- Takes the power of a small brushless motor to a flat belt, at up to 36,000 rpm.
- Datum: the motor's mounting face; heights along the shaft.
- Shaft: 5 mm across, ends at 18, with one flat 0.5 mm deep from 3 upwards.
- Belt: 6 mm wide, 0.8 mm thick, at heights 10.2 to 16.2, with 19 N in each strand. It drives a flanged 30 mm pulley at half speed.
- Torque: 0.06 N m running, 0.1 N m peak.
- A mounting plate covers the motor face up to height 2. Two screw heads on it reach 3.7, and come within 9.6 mm of the axis.
- The fixing must be reachable from the side with the belt on.
- A single piece covers the year.

At 36,000 rpm balance comes first. The pulley is turned from 6061-T6 and bored 5.02 mm for a close fit on the shaft.

The 2:1 ratio sets the 15 mm track. It is 7.5 mm wide and crowned, with a fall of 0.15 mm in radius to both edges, so that the belt centres itself. One 17 mm flange at the top is enough, as the other pulley has two.

The hub below the belt is 6.5 mm long and 14.7 mm across, no larger than the track's edge. Two M3 threads enter it from opposite sides, below the belt and within reach. One set screw bears on the flat. The other is there for balance.

The part is 15 mm long, from height 3 to the shaft's end. It clears the mounting plate by 1 mm and passes between the screw heads.

The part in build123d (millimetres):

```python
"""Motor pulley; z = 0 is its lower end, at height 3 over the motor's mounting face."""

from build123d import *

UP = (0, 0, 1)
FRONT = (0, -1, 0)
BACK = (0, 1, 0)
SIDES = (-1, 1)
SHAFT_D = 5
PRESS = 0.02
CROWN = 0.15  # fall in radius from the track's middle to its edges, which centres the belt
PINION_D = 15
PINION_FLANGE_D = 17
PINION_L = 15
PINION_TRACK = (6.5, 14)
PINION_SCREW_Z = 3.5


def seat(point, way=UP):
    """The place of a screw whose head faces that way."""
    return Plane(point, z_dir=way).location


def turned(profile, mode=Mode.ADD):
    """A closed profile of (diameter, z), revolved about z."""
    with BuildSketch(Plane.XZ) as half:
        Polygon(*[(d / 2, z) for d, z in profile], align=None)
    return revolve(half.sketch, Axis.Z, mode=mode)


def holes(steps, points, face=UP):
    """Holes of (diameter, depth) steps, at points of a face that looks that way."""
    profile = [(0, 0), *[(d, -depth) for d, depth in steps]]
    cutter = turned(profile + ([(0, profile[-1][1])] if steps[-1][0] else []), Mode.PRIVATE)
    with Locations(*[seat(p, face) for p in points]):
        add(cutter, mode=Mode.SUBTRACT)


def through(d, depth):
    return [(d, 0), (d, depth)]


def crown(d, ends):
    """Barrels a belt track, turned to d, so that it falls by CROWN to both ends."""
    r, (z0, z1) = d / 2, ends
    with BuildSketch(Plane.XZ) as waste:
        with BuildLine():
            ThreePointArc((r - CROWN, z0), (r, (z0 + z1) / 2), (r - CROWN, z1))
            Polyline((r - CROWN, z1), (d, z1), (d, z0), (r - CROWN, z0))
        make_face()
    revolve(waste.sketch, Axis.Z, mode=Mode.SUBTRACT)


PINION_HUB_D = PINION_D - 2 * CROWN
PINION_OUTSIDE = [(PINION_HUB_D - 0.6, 0), (PINION_HUB_D, 0.3), (PINION_HUB_D, PINION_TRACK[0]), (PINION_D, PINION_TRACK[0] + 1), (PINION_D, PINION_TRACK[1]), (PINION_FLANGE_D, PINION_TRACK[1]),
                  (PINION_FLANGE_D, PINION_L)]


def set_screw_pair(d, z):
    """Two opposite M3 threads in a hub of diameter d, which keep it in balance."""
    for s, face in zip(SIDES, (FRONT, BACK)):
        holes(through(3, d / 2), [(0, s * d / 2, z)], face)


with BuildPart() as part:
    turned([(0, 0), *PINION_OUTSIDE, (0, PINION_L)])
    crown(PINION_D, PINION_TRACK)
    holes(through(SHAFT_D + PRESS, PINION_L), [(0, 0, PINION_L)])
    set_screw_pair(PINION_HUB_D, PINION_SCREW_Z)

result = part.part
```
